In a robot's mop drive, an intermediate gear bridges the distance between motor and roller. 2,000 are needed a year.

Distances along the axis are from the face of the steel plate that carries the drive.
- Driving pinion: 18 teeth; driven gear: 36 teeth. Both are stainless steel, module 1, 20°, and lie from 3 to 11 mm.
- The driven gear's axis is 36 mm away and the pinion's 27 mm, on opposite sides in one line.
- Roller torque 1.4 N m, 3 N m at peak, 200 rpm.
- It turns on a fixed stainless pin, 8 mm thick and 11 mm long.
- The gear housing's floor is at 11.8 mm, its side walls 19.7 mm from the axis.
- Greased at assembly, but splashes of dirty water get in. It should run quietly.

Both centre distances fit only one size: 36 teeth of module 1, 38 mm over the tips.

Its partners are stainless, and stainless running on stainless tends to gall. A gear of glass-filled nylon avoids that, is quieter and can turn on the pin without a bush. It is injection moulded from the hub.

The tooth force is 1.4 / 0.018 = 78 N, which makes 26 MPa at the root over a face of 8 mm, and 55 MPa at peak. As an idler's teeth bend both ways, its life is to be tested.

Both meshes push the gear the same way, so the pin takes 156 N. The hub goes on 2.8 mm toward the plate. That lengthens the bearing to 10.8 mm, at 156 / (8 × 10.8) = 1.8 MPa, and spaces the teeth in line with their partners, with 0.2 mm of play toward the plate. The bore is 8.2 mm, to leave room for grease. The web is thinned to 2.8 mm, so that the gear cools evenly and stays round.

The part in build123d (millimetres):

```python
"""Mop idler. Its bore and teeth take a waterproof silicone grease with PTFE.
z = 0 is the teeth's end toward the plate, 3 mm from the plate's face, and z runs away from the plate."""

import math
from build123d import *

GEAR_W = 8
BACKLASH = 0.1
BRACKET_T = 2
MOP_MODULE = 1
MOP_TEETH = (18, 36)
MOP_PLATE_X = 150
MOP_GEAR_X = 155
SUB = Mode.SUBTRACT


def polar(r, degrees, about=(0, 0)):
    return (about[0] + r * math.cos(math.radians(degrees)), about[1] + r * math.sin(math.radians(degrees)))


def poly(points, r=0):
    face = Face(Wire.make_polygon([(x, y, 0) for x, y in points]))
    face = face if face.normal_at().Z > 0 else Face(Wire.make_polygon([(x, y, 0) for x, y in points[::-1]]))
    return face.fillet_2d(r, face.vertices()) if r else face


def rect(x0, x1, y0, y1, r=0):
    return poly([(x0, y0), (x1, y0), (x1, y1), (x0, y1)], r)


def around(point, w, h, r=0):
    return rect(point[0] - w / 2, point[0] + w / 2, point[1] - h / 2, point[1] + h / 2, r)


def disc(d, at=(0, 0)):
    return Face(Wire.make_circle(d / 2, Plane((*at, 0))))


def prisms(sketch, z0, z1, taper=0, on=Plane.XY):
    """Each face of the sketch from height z0 to z1, narrowing by the taper."""
    out, root = [], on.offset(z0)
    for face in [f for s in (sketch if isinstance(sketch, list) else [sketch]) for f in s.faces()]:
        body = Solid.extrude(root * face, on.z_dir * (z1 - z0))
        if taper:
            sides = [f for f in body.faces() if abs(f.normal_at().dot(on.z_dir)) < 0.5]
            body = body.draft(sides, Plane(root.origin, z_dir=on.z_dir * math.copysign(1, z1 - z0)), taper)
        out.append(body)
    return out


def pad(sketch, z0, z1, taper=0, on=Plane.XY):
    add(prisms(sketch, z0, z1, taper, on))


def cut(sketch, z0, z1, taper=0, on=Plane.XY):
    add(prisms(sketch, z0, z1, taper, on), mode=SUB)


def teeth(module, count):
    """Involute outline, 20 degrees, with a tooth on the x axis."""
    pitch = module * count / 2
    base, root, tip = pitch * math.cos(math.radians(20)), pitch - 1.25 * module, pitch + module
    involute = lambda r: math.tan(math.acos(base / r)) - math.acos(base / r)
    half = lambda r: math.degrees((math.pi * module / 2 - BACKLASH) / (2 * pitch) + involute(pitch) - involute(max(r, base)))
    start, edges = max(base, root), []
    flank = (start, (start + tip) / 2, tip)
    for k in range(count):
        a, b = k * 360 / count, (k + 1) * 360 / count
        edges += [Edge.make_line(polar(root, a - half(root)), polar(start, a - half(start)))] if start > root else []
        edges += [Edge.make_three_point_arc(*(polar(r, a - half(r)) for r in flank)), Edge.make_line(polar(tip, a - half(tip)), polar(tip, a + half(tip))),
                  Edge.make_three_point_arc(*(polar(r, a + half(r)) for r in flank[::-1]))]
        edges += [Edge.make_line(polar(start, a + half(start)), polar(root, a + half(root)))] if start > root else []
        edges += [Edge.make_line(polar(root, a + half(root)), polar(root, b - half(root)))]
    return Face(Wire(edges))


def webbed_gear(module, count, hub, bore):
    """A moulded wheel with its web in the middle; only a web over 40 mm across gets six ribs, so this gear has none."""
    rim = module * (count - 2.5) - 5
    with BuildPart() as gear:
        pad(teeth(module, count), 0, GEAR_W)
        room = disc(rim) - disc(hub)
        room -= [around((0, 0), 2 * rim, 1.8).rotate(Axis.Z, a) for a in (0, 60, 120)] if rim > 40 else disc(1)
        cut(room, 0, 2.6)
        cut(room, GEAR_W, GEAR_W - 2.6)
        cut(bore, 0, GEAR_W)
    return gear.part


with BuildPart() as idler:
    add(webbed_gear(MOP_MODULE, MOP_TEETH[1], 14, disc(8.2)))
    pad(disc(13) - disc(8.2), 0, MOP_PLATE_X + BRACKET_T + 0.2 - MOP_GEAR_X)

result = idler.part
```
